The well holds the hot water of a countertop bain-marie and carries its food pot. Heights are from the top face of the cover, a 0.76 mm sheet with a 218.2 mm round hole in which the well is fixed. The pot's body is 202 mm across and its floor hangs 146 mm below the datum. Its 35° conical shoulder must come to rest on a 219 mm circle, 6.4 mm above the datum, with up to 80 N. The empty pot weighs 0.84 kg and must not float. Staff fill from a jug and need to see the least and the most water. A flat heated disc, 188 mm across, is clamped against the underside. Controls begin 169 mm below the datum, and the housing is 251 mm square inside. Spills must not get past the cover's hole. 4,000 wells are needed each year.

Hot water and a deep cup point to 304 stainless, 0.76 mm thick, drawn in three stages. A seamless cup has nothing to leak.

The 216 mm bore leaves 7 mm round the pot. The floor's underside lies 166 mm below the cover's top, which gives 19 mm of space under the pot. A 12 mm outside floor radius suits the draw and leaves a flat 193 mm across for the heated disc.

Two inward ribs, 15 and 21 mm above the floor, mark 0.53 and 0.75 litre. At the upper one the water lifts the pot with about 0.3 kg cold and 0.5 kg hot, below its 0.84 kg.

The rim is curled outward into a 7 mm round bead. It lies on the cover and gives the pot's shoulder a smooth line to rest on. Once the well is in place, a rib is rolled outward just below the cover. It reaches 0.9 mm past the hole's edge and locks the joint, which silicone then seals.

The part in OpenSCAD (millimetres):

```openscad
/*
Water well. Drawn cup; its rim is curled outward into the bead that carries the pot.
Two inward ribs mark the least and the most water; an outward one, rolled after fitting, locks the cover under the bead.
Z = 0 is the underside of the floor; the top face of the cover lies at Z = 166.
*/

$fn = 96;
REVOLVE_FN = 360;

T = 0.76;
WELL_R = 108;
WELL_DEPTH = 166;  // depth under the cover
FLOOR_R = 12;  // floor radius
BEAD_R = 3.5;
OPENING_GAP = 0.35;
RIB = 2;  // ribs rolled into the well's wall
RIB_R = 1;
// 0.53 and 0.75 litres: vapour heats the pot until water meets it at 0.68; the empty pot would float at 0.82, or 0.8 hot
FILL_MIN = 15;
FILL_MAX = 21;

function heading(a, b) = atan2(b.y - a.y, b.x - a.x);
function left(angle) = [-sin(angle), cos(angle)];
function reversed(list) = [for (i = [len(list) - 1 : -1 : 0]) list[i]];

function arc(centre, r, from, to) =
    let (n = ceil($fn * abs(to - from) / 360))
    [for (i = [0 : n]) centre + r * [cos(from + (to - from) * i / n), sin(from + (to - from) * i / n)]];

// Bend of radius r at b, drawn at the given depth into the metal.
function bend(a, b, c, r, depth) =
    let (
        u = heading(a, b),
        turn = heading(b, c) - u,
        side = sign(turn),
        setback = r * tan(abs(turn) / 2),
        start = b - setback * [cos(u), sin(u)],
        centre = start + side * r * left(u),
        n = ceil($fn * abs(turn) / 360)
    )
    [for (i = [0 : n]) centre + (depth - side * r) * left(u + turn * i / n)];

function sheet_face(points, radii, depth) =
    let (last = len(points) - 1)
    concat(
        [points[0] + depth * left(heading(points[0], points[1]))],
        [for (i = [1 : last - 1]) each bend(points[i - 1], points[i], points[i + 1], radii[i - 1], depth)],
        [points[last] + depth * left(heading(points[last - 1], points[last]))]
    );

// Section of a formed sheet: one face runs through the points, the metal lies to its left.
module section(points, radii, thickness) {
    polygon(concat(
        sheet_face(points, radii, 0),
        reversed(sheet_face(points, radii, thickness))
    ));
}

wall = WELL_R + T;
inner = RIB_R;
outer = RIB_R + T;

// height and outward reach of each rib
ribs = [
    [T + FILL_MIN, -RIB],
    [T + FILL_MAX, -RIB],
    [WELL_DEPTH - T + OPENING_GAP - RIB, RIB]
];

points = concat(
    [[0, 0], [wall, 0]],
    [for (rib = ribs) each [[wall, rib[0] - RIB], [wall + rib[1], rib[0]], [wall, rib[0] + RIB]]],
    [[wall, WELL_DEPTH + BEAD_R]]
);
radii = concat(
    [FLOOR_R],
    [for (rib = ribs) each (rib[1] > 0 ? [inner, outer, inner] : [outer, inner, outer])]
);

bead_x = WELL_R + BEAD_R;
bead_z = WELL_DEPTH + BEAD_R;
bore_r = BEAD_R - T;

module bead() {
    polygon(concat(
        arc([bead_x, bead_z], BEAD_R, 180, -90),
        arc([bead_x, bead_z], bore_r, -90, 180)
    ));
}

rotate_extrude($fn = REVOLVE_FN)
    union() {
        section(points, radii, T);
        bead();
    }
```
